We need the piece between a rover's mast and its camera head, 20 a year.

The mast is a slotted profile, 20 deep and 40 wide, with slots for M5 nuts down both narrow sides. Datum is the centre of its top. Its lower 130 mm or so is taken by other fittings and cables, but the top 70 mm is yours on the front and sides. Nothing may stand behind the mast's rear face: a probe slide lies against it, and its motor rises close behind.

The head is a flat bar, 21 high. The centre of its rear face belongs 38 forward and 42 up, tilted to look 12° down, and two M4 screws 24 apart come through it from the front. The head weighs about 0.3 kg; allow 15 N for jolts. Technicians take head and neck off with hand keys.

The head must sit above and ahead of the mast, with nothing behind it, so the neck is a cap with a nose. Two cheeks and a front wall wrap the top 66 mm of the mast; the rear stays open.

The cheeks are 3.9 thick, and two M5 screws on each side draw them onto the mast. The pocket is 40.2 wide, so it slides on and still clamps tight. Above the mast the piece is solid in outline and leans forward to a nose 24 high, cut at 12°. The tilt is thus built in and cannot drift.

A jolt of 15 N, about 60 mm ahead of the mast's middle, gives 0.9 N·m: under 2 MPa in the cheeks. Printed PETG is enough. It is printed upside down on its crown, with the cheeks upright.

The head's screws are undone often, so they enter metal inserts in the nose.

CAD program (CadQuery, mm):

```python
"""Neck. X is forward, Y left, Z up; the centre of the mast's top lies at (-198, 0, 390)."""

import math
import cadquery as cq

SIDES = (1, -1)  # left, right
CLEAR = {3: 3.4, 4: 4.5, 5: 5.5, 6: 6.2}
INSERT_HOLE = 5
INSERT_DEPTH = 9
PROFILE = 20
MAST_X = -198
MAST_TOP = 390
CHEEK = 4
MAST_FRONT, MAST_REAR, SLEEVE_Y = MAST_X + PROFILE / 2, MAST_X - PROFILE / 2, PROFILE + CHEEK
CHEEK_IN = PROFILE + 0.1  # the side screws draw the cheeks onto the mast
NECK_LOW, NECK_SCREW_ZS, NECK_WALL, NECK_NOSE, NECK_SCREW_Y = 324, (335, 353), 3, 24, 12
HEAD_X, HEAD_Z, HEAD_TILT = -154, 431, 12
HEAD_BAR_T = 6


def sin(angle):
    return math.sin(math.radians(angle))


def cos(angle):
    return math.cos(math.radians(angle))


def tan(angle):
    return math.tan(math.radians(angle))


HEAD_PLANE = cq.Plane((HEAD_X, 0, HEAD_Z), (0, 1, 0), (cos(HEAD_TILT), 0, -sin(HEAD_TILT)))
NECK_SCREWS = [(side * NECK_SCREW_Y, 0) for side in SIDES]

nose = cq.Workplane(HEAD_PLANE).workplane(offset=-HEAD_BAR_T)
chin, brow = [nose.plane.toWorldCoords((0, way * NECK_NOSE / 2, 0)) for way in (-1, 1)]
front = MAST_FRONT + NECK_WALL
throat_z = chin.z + (chin.x - front) * tan(HEAD_TILT)

neck = (
    cq.Workplane("XZ")
    .polyline([
        (MAST_REAR, NECK_LOW),
        (front, NECK_LOW),
        (front, throat_z),
        (chin.x, chin.z),
        (brow.x, brow.z),
        (MAST_REAR, brow.z),
    ])
    .close()
    .extrude(SLEEVE_Y, both=True)
    .edges(cq.selectors.NearestToPointSelector((front, 0, throat_z)))
    .fillet(8)
    .edges(cq.selectors.NearestToPointSelector((MAST_REAR, 0, brow.z)))
    .fillet(18)
)

mast = cq.Workplane("XY", origin=(MAST_X, 0, (NECK_LOW + MAST_TOP) / 2)).box(
    PROFILE, 2 * CHEEK_IN, MAST_TOP - NECK_LOW
)
side_screws = (
    cq.Workplane("XZ")
    .pushPoints([(MAST_X, z) for z in NECK_SCREW_ZS])
    .circle(CLEAR[5] / 2)
    .extrude(SLEEVE_Y, both=True)
)
inserts = nose.pushPoints(NECK_SCREWS).circle(INSERT_HOLE / 2).extrude(-(INSERT_DEPTH + 1))

result = neck.cut(mast).cut(side_screws).cut(inserts)
```
